A mobile robot that carries 2,000 kg has a welded frame with two lengthwise walls. Design that wall. Lengths y run rearward from the wheel axis, heights z from the ground.

- It stands on the floor plate at z 35. The front wall meets its inner face at y -293 to -285, the rear wall at y 224 to 232.
- A 25 mm suspension pin at y 195, z 145 brings up to 12 kN, half of it into this wall.
- A lift seat is welded inside at y 8 to 208, z 35 to 55, and brings up to 14 kN.
- A wheel motor 100 mm square, centred at y 0, z 145, passes through and moves 8.5 mm up and down. It is withdrawn sideways with sockets 36 mm wide that reach z 213.
- A servo drive outside needs M4 threads at y -309 and -171, z 80 and 160.
- A cable duct lies at z 245, with M4 screws at y -175, -25 and 175.
- Cables cross at z 215 and above, ahead of y -270.
- 400 a year.

The duct's threads, more than the pin, set the thickness. In 8 mm S355 the pin presses with 6,000/(25 × 8) = 30 MPa, and the upper edge has room for M4 threads 12 mm deep. Laser-cut plate needs no tooling and welds directly to its neighbours.

The wall is 558 mm long and 210 high. Its top drops from z 245 to 210 at the front, where the cables cross. The motor's window is 124 x 134 mm: 12 mm free on each side, and 17 above and below, of which the swing uses 8.5. A notch 50 mm wide rises to z 219, so that the sockets pass when the motor is drawn out. The front end runs to y -320, behind the whole drive.

A further opening of 56 x 104 mm lies at y -125. The pin's hole is reamed and the threads are cut after welding, because heat moves the plates.

The part in CadQuery (millimetres):

```python
"""Side wall, drawn flat: x is the brief's length y, y is its height z from the ground, and z is the plate's thickness."""

import cadquery as cq

AXLE_Z = 145  # also the tyre's radius
FLOOR_Z = 30
FLOOR_T = 5
FLOOR_TOP = FLOOR_Z + FLOOR_T
WALL_T = 8
WALL_TOP = 245
WALL_FRONT = -320
FRONT_Y, TRAY_Z = -285, 210  # inner face of the front wall; its top
BRACE_Z = 195
MOTOR_WINDOW, SOCKET_NOTCH = (124, 134, 12), (50, 74, 6)  # in the side walls; the notch reaches so far above the axle
PIVOT_Y = 195
PIN_D = 25
COPE = 6
WEB_GAP = 58
CHEEK_L = WEB_GAP + 2 * (WALL_T + COPE)
DRIVE_SCREWS = (138, 80)
DRIVE_Z = 120
WHEEL_DRIVE_Y = -240
DUCT_SCREWS = (-175, -25, 175)
TAPPED = {4: 12, 5: 15, 6: 20, 8: 20, 10: 26}  # depth of blind holes


def window(x, y, w, h, r):
    """Cutter for a window with rounded corners, centred on (x, y)."""
    return cq.Workplane("XY").center(x, y).rect(w, h).extrude(WALL_T).edges("|Z").fillet(r)


def edge_holes(places, top, d):
    """Tapped holes in the upper edge of a frame plate."""
    return (
        cq.Workplane("XZ", origin=(0, top, WALL_T / 2))
        .pushPoints([(u, 0) for u in places])
        .circle(d / 2)
        .extrude(TAPPED[d])
    )


end = PIVOT_Y + CHEEK_L / 2
side = (
    cq.Workplane("XY")
    .polyline([
        (WALL_FRONT, FLOOR_TOP),
        (end, FLOOR_TOP),
        (end, WALL_TOP),
        (-232, WALL_TOP),
        (-267, TRAY_Z),
        (FRONT_Y - 20, TRAY_Z),
        (WALL_FRONT, BRACE_Z),
    ])
    .close()
    .extrude(WALL_T)
    # the wheel motor swings in this window, and comes out through it with its sockets
    .cut(window(0, AXLE_Z, *MOTOR_WINDOW))
    .cut(window(0, AXLE_Z + SOCKET_NOTCH[1] / 2, *SOCKET_NOTCH))
    .cut(window(-125, 160, 56, 104, 20))
    .pushPoints([(PIVOT_Y, AXLE_Z)])
    .circle(PIN_D / 2)
    .cutBlind(WALL_T)
    .center(WHEEL_DRIVE_Y, DRIVE_Z)
    .rect(*DRIVE_SCREWS, forConstruction=True)
    .vertices()
    .circle(2)
    .cutBlind(WALL_T)
    .cut(edge_holes(DUCT_SCREWS, WALL_TOP, 4))
)

result = side
```
